Propeller for the two anticlockwise rotors (seen from above) of a 100 g quadcopter. Beginners will fly it into things.

- Motor shaft: 1 mm diameter, 5 mm long above the motor's face. A bearing nose, 3 mm across, stands 0.5 mm above that face.
- Thrust: 0.245 N in hover at 19,300 rpm, 0.38 N at 24,000 rpm. The motor gives at most 2.2 mN m.
- A guard band of 36 mm inner radius runs round the rotor's outer side, over about 134° of the circle; the rest is open. Its top is 3.2 mm above the motor's face.
- When stowed, a lid's ceiling is 8.8 mm above the motor's face.
- It must push on and pull off without screws.
- Quantity: 100,000 a year.

Crashes decide the material: PA6 bends where a stiffer plastic would snap, and it moulds in one piece with the hub.

Hover power falls as the disc grows, so I use most of the guard: 68 mm across, with 2 mm to the band. Two blades reach a chord of 8.4 mm at 12 mm radius. Their pitch falls from 29° near the hub to 9° at the tip, because the tip moves faster through the same downflow. They thin from 1 mm at the hub to 0.7 mm at the tip, with 0.4 mm edges that fill and don't cut like a knife. At 24,000 rpm the tip runs at 85 m/s and each blade pulls with about 18 N, some 4 MPa at its root.

The bore is 0.95 mm for a press fit on the shaft and 4.2 mm deep. The shaft bottoms while the hub is still 0.3 mm above the bearing nose, so it cannot rub. The spinner ends 7.6 mm above the motor, 1.2 mm under the lid.

The part in FreeCAD (millimetres):

```python
"""Propeller CCW. Its origin lies on the shaft's axis, 3.6 mm above the motor's face, with +Z up.
MOTOR_TOP and PROP_Z are the heights of that face and of this origin above the soles of the aircraft's feet."""

import FreeCAD as App
import Part
from FreeCAD import Vector
from math import atan2, cos, radians, sin

MOTOR_TOP = 36.6
SHAFT_OUT = 5
PROP_D = 68
PROP_Z = 40.2
HUB_D = 6.5
HUB_Z = (-2.8, 4)
HUB_BORE = 0.95
HUB_DEPTH = MOTOR_TOP + SHAFT_OUT - PROP_Z - HUB_Z[0]  # the shaft bottoms before the hub meets the bearing
BLADE = [(2, 4, 34, 1.3), (7, 7, 29, 1), (12, 8.4, 21, 0.9), (18, 8.2, 15, 0.85), (24, 7, 12, 0.8), (30, 5, 10, 0.75), (PROP_D / 2, 2.6, 9, 0.7)]
BLADE_EDGE = 0.4


def blade_point(row, hand, along, above):
    """A point of a blade's section: along the chord from its middle, in chords, and above it in mm. Hand 1 turns anticlockwise."""
    radius, chord, angle, _ = row
    return Vector(radius, hand * along * chord * cos(radians(angle)), along * chord * sin(radians(angle)) + above)


def propeller(hand):
    sections = []
    for row in BLADE:
        edge = BLADE_EDGE / 2
        lead, trail = ([blade_point(row, hand, end, up) for up in (-edge, edge)] for end in (0.5, -0.5))
        outline = Part.makePolygon([lead[1], lead[0], trail[0], trail[1]]).Edges
        outline.append(Part.Arc(trail[1], blade_point(row, hand, 0, row[3] - edge), lead[1]).toShape())
        sections.append(Part.Wire(outline))
    blade = Part.makeLoft(sections, True, False, False, 8)

    low, high = HUB_Z
    radius = HUB_D / 2
    corner = Vector(radius - 1.2, 0, low + 1.2)
    bottom = Vector(radius - 1.2, 0, low)
    side_low = Vector(radius, 0, low + 1.2)
    side_high = Vector(radius, 0, 0.9)
    top = Vector(0.9, 0, high)

    # the dome leaves the hub's side upright and ends at the flat top
    run, rise = radius - 0.9, high - 0.9
    dome_r = (run**2 + rise**2) / (2 * run)
    half = atan2(run, rise)
    dome_mid = Vector(radius - dome_r + dome_r * cos(half), 0, 0.9 + dome_r * sin(half))

    profile = Part.makePolygon([top, Vector(0, 0, high), Vector(0, 0, low), bottom]).Edges
    profile += [
        Part.Arc(bottom, corner + Vector(1.2 * cos(radians(45)), 0, -1.2 * sin(radians(45))), side_low).toShape(),
        Part.LineSegment(side_low, side_high).toShape(),
        Part.Arc(side_high, dome_mid, top).toShape(),
    ]
    hub = Part.Face(Part.Wire(profile)).revolve(Vector(0, 0, 0), Vector(0, 0, 1), 360)

    prop = hub.multiFuse([blade, blade.rotated(Vector(0, 0, 0), Vector(0, 0, 1), 180)]).removeSplitter()
    prop = prop.cut(Part.makeCylinder(HUB_BORE / 2, HUB_DEPTH, Vector(0, 0, low)))
    prop = prop.cut(Part.makeCone(HUB_BORE / 2 + 0.3, HUB_BORE / 2, 0.3, Vector(0, 0, low)))
    return prop


result = propeller(1)
Part.show(result)
```
